- Job: close one side of a robot's forearm over a belt drive, or over cables on the other side.
- Datum: the wrist axis, on the forearm's flat side face.
- Face outline: R50 about the axis, with parallel sides running back to a straight joint line 245 mm behind it. Another casting begins there, so nothing may pass that line.
- M3 threads: 44 mm ahead of the axis; 129 and 236 mm behind it, 44 mm above and below.
- Tallest thing inside: a flanged pulley of 23 mm radius, 119 mm behind the axis, 12.5 mm proud of the face.
- The arm enters moulds, so the outside must stay within 25 mm of the face.
- Gasket: foam, 1.5 mm free, held at 1 mm.
- Same piece on both sides; 600 a year. Oil mist, splashes, knocks.

Thinness matters most, because this cover sets the forearm's width. The shell is 16 mm high with a 2.5 mm skin. On its 1 mm gasket gap the ceiling stands 14.5 mm off the face, 2 mm over the pulley. The outside is 17 mm off it.

The front end is round and the rear end square, to meet the joint line. The square end leans in by the same 2° draft as the other walls, so the shell leaves a two-plate mould without slides. The piece is symmetrical top to bottom and fits both sides.

The rear screws stand only 9 mm from the square end. Their bosses are joined to that wall, which avoids a narrow slit that would need a thin blade of mould steel.

All five M3 heads sit in side-opening scallops on 3 mm floors. Collars 1 mm high bear on the casting and set the gasket's squeeze. Except at the square end, the outer edge has an 8 mm radius, to slide past obstacles.

The part in FreeCAD (millimetres):

```python
"""Forearm cover.

The wrist axis is at x = 430, y = 0, and x grows ahead. z = 0 is the shell's rim, 1 mm off the forearm's face, and z points outward.
"""

import math
import FreeCAD as App
import Part
from FreeCAD import Vector


def polar(radius, angle, centre=(0, 0)):
    return (centre[0] + radius * math.cos(math.radians(angle)), centre[1] + radius * math.sin(math.radians(angle)))


def rounded(xs, ys, r):
    """A rectangle with round corners. An outline is a list of circles (x, y, r), anticlockwise, joined by tangents."""
    return [(xs[0] + r, ys[0] + r, r), (xs[1] - r, ys[0] + r, r), (xs[1] - r, ys[1] - r, r), (xs[0] + r, ys[1] - r, r)]


FORE_L = 430
DRAFT = 1
SKIN, COVER_DRAFT = 2.5, 2  # moulded covers
COVER_COVE, SCALLOP_COVE = SKIN / 2, 0.5  # their inside corners, and those round the screws' heads
RIM, LUG_FLOOR = 6, 3  # a cover's screws stand RIM inside its edge, on floors of this thickness
GASKET_GAP = 1
SCREW = 3
HEAD = 5.5  # ISO 4762: across
COVER_CLEAR = 3.6  # ISO 273 coarse
FORE_X = 185
FORE_HALF = 51
FORE_SEAT = 55
FORE_COVER_H, FORE_COVER_EDGE = 16, 8
FORE_COVER_SCREWS = [(x, y) for x in (194, 301) for y in (-44, 44)] + [(FORE_L + 44, 0)]
SLOPE = math.tan(math.radians(COVER_DRAFT))
UP = Vector(0, 0, 1)


def headings(outline):
    """The angle of the tangent from each circle to the next."""
    pairs = zip(outline, outline[1:] + outline[:1])
    return [math.degrees(math.atan2(b[1] - a[1], b[0] - a[0]) + math.asin((a[2] - b[2]) / math.dist(a[:2], b[:2]))) for a, b in pairs]


def arcs(outline, z):
    """Start, middle and end of the arc on each circle."""
    ways = headings(outline)
    for (x, y, r), enter, leave in zip(outline, ways[-1:] + ways, ways):
        turn = (leave - enter) % 360
        yield [Vector(*polar(r, enter + turn * f - 90, (x, y)), z) for f in (0, 0.5, 1)]


def sketch(outline, z):
    corners = list(arcs(outline, z))
    edges = []
    for (start, middle, end), following in zip(corners, corners[1:] + corners[:1]):
        edges.append(Part.Arc(start, middle, end).toShape())
        edges.append(Part.LineSegment(end, following[0]).toShape())
    return Part.Wire(edges)


def prism(outline, levels, edge=0):
    """An outline drawn out along Z from the first level to the second; it leans in by the draft, and its far edge is rounded."""
    inset = abs(levels[1] - levels[0]) * SLOPE
    far = [(x, y, r - inset) for x, y, r in outline]
    body = Part.makeLoft([sketch(outline, levels[0]), sketch(far, levels[1])], True, True)
    if edge:
        body = body.makeFillet(edge, [e for e in body.Edges if all(abs(v.Z - levels[1]) < 0.01 for v in e.Vertexes)])
    return body


def lean(depth):
    """How far a cast wall has leaned in at that depth from the parting."""
    return depth * math.tan(math.radians(DRAFT))


def beyond_end(wall):
    """All that lies beyond the cover's square end."""
    x = FORE_X + wall
    points = [Vector(170, -60, -1), Vector(x - SLOPE, -60, -1), Vector(x + 20 * SLOPE, -60, 20), Vector(170, -60, 20)]
    return Part.Face(Part.makePolygon(points + points[:1])).extrude(Vector(0, 120, 0))


def half_section(side, wall):
    """Half of the dish's section at the wrist axis, on the side -1 or 1 of the middle."""
    half = FORE_HALF - lean(FORE_SEAT) - wall
    top = FORE_COVER_H - wall
    r = FORE_COVER_EDGE - wall
    centre = (half - (top - r) * SLOPE - r / math.cos(math.radians(COVER_DRAFT)), top - r)

    def at(y, z):
        return Vector(FORE_L, side * y, z)

    low, middle, high = [at(*polar(r, a, centre)) for a in (COVER_DRAFT, 45 + COVER_DRAFT / 2, 90)]
    return Part.Face(Part.Wire([
        Part.LineSegment(at(0, 0), at(half, 0)).toShape(),
        Part.LineSegment(at(half, 0), low).toShape(),
        Part.Arc(low, middle, high).toShape(),
        Part.LineSegment(high, at(0, top)).toShape(),
        Part.LineSegment(at(0, top), at(0, 0)).toShape(),
    ]))


def dish(wall=0):
    """The outside of the cover or, with a wall, the room under it."""
    back = Vector(180 - FORE_L, 0, 0)
    front = half_section(-1, wall).revolve(Vector(FORE_L, 0, 0), UP, 180)
    sides = [half_section(side, wall).extrude(back) for side in (-1, 1)]
    body = front.multiFuse(sides).removeSplitter()
    return body.cut(beyond_end(wall))


def is_seam(body, edge):
    """Whether the faces at an edge run into each other smoothly."""
    middle = edge.valueAt((edge.FirstParameter + edge.LastParameter) / 2)
    normals = [f.normalAt(*f.Surface.parameter(middle)) for f in body.Faces if any(edge.isSame(e) for e in f.Edges)]
    return len(normals) < 2 or normals[0].cross(normals[1]).Length < math.sin(math.radians(5))


def scallop(point, wall=0):
    """The pocket for a screw's head, which opens to the side; with a wall, the boss round it."""
    x, y = point
    r = HEAD / 2 + 0.6 + wall + FORE_COVER_H * SLOPE
    tail = (x, y + math.copysign(15, y)) if y else (x + 15, y)
    outline = [(x, y, r), (*tail, r + 2)]
    return prism(outline, (FORE_COVER_H + LUG_FLOOR, -1 if wall else LUG_FLOOR), 0 if wall else SCALLOP_COVE)


def cover_outside():
    body = dish()
    for point in FORE_COVER_SCREWS:
        body = body.cut(scallop(point))
    # each screw has a collar that passes the gasket and bears on the casting
    places = [Vector(x, y, -GASKET_GAP) for x, y in FORE_COVER_SCREWS]
    body = body.multiFuse([Part.makeCylinder(SCREW - 0.15, GASKET_GAP, p) for p in places]).removeSplitter()
    for p in places:
        body = body.cut(Part.makeCylinder(COVER_CLEAR / 2, GASKET_GAP + LUG_FLOOR + 1, p))
    return body


def cover_inside():
    room = dish(SKIN)
    for point in FORE_COVER_SCREWS:
        x, y = point
        room = room.cut(scallop(point, SKIN - 0.5))
        if x < FORE_X + 2 * RIM:  # a boss beside the square end joins it
            room = room.cut(prism(rounded((FORE_X, x - 2), (y - 6.2, y + 6.2), 1), (FORE_COVER_H, -1)))
    room = room.removeSplitter()
    return room.makeFillet(COVER_COVE, [e for e in room.Edges if e.BoundBox.ZMax > 0.1 and not is_seam(room, e)])


result = cover_outside().cut(cover_inside()).removeSplitter()
Part.show(result)
```
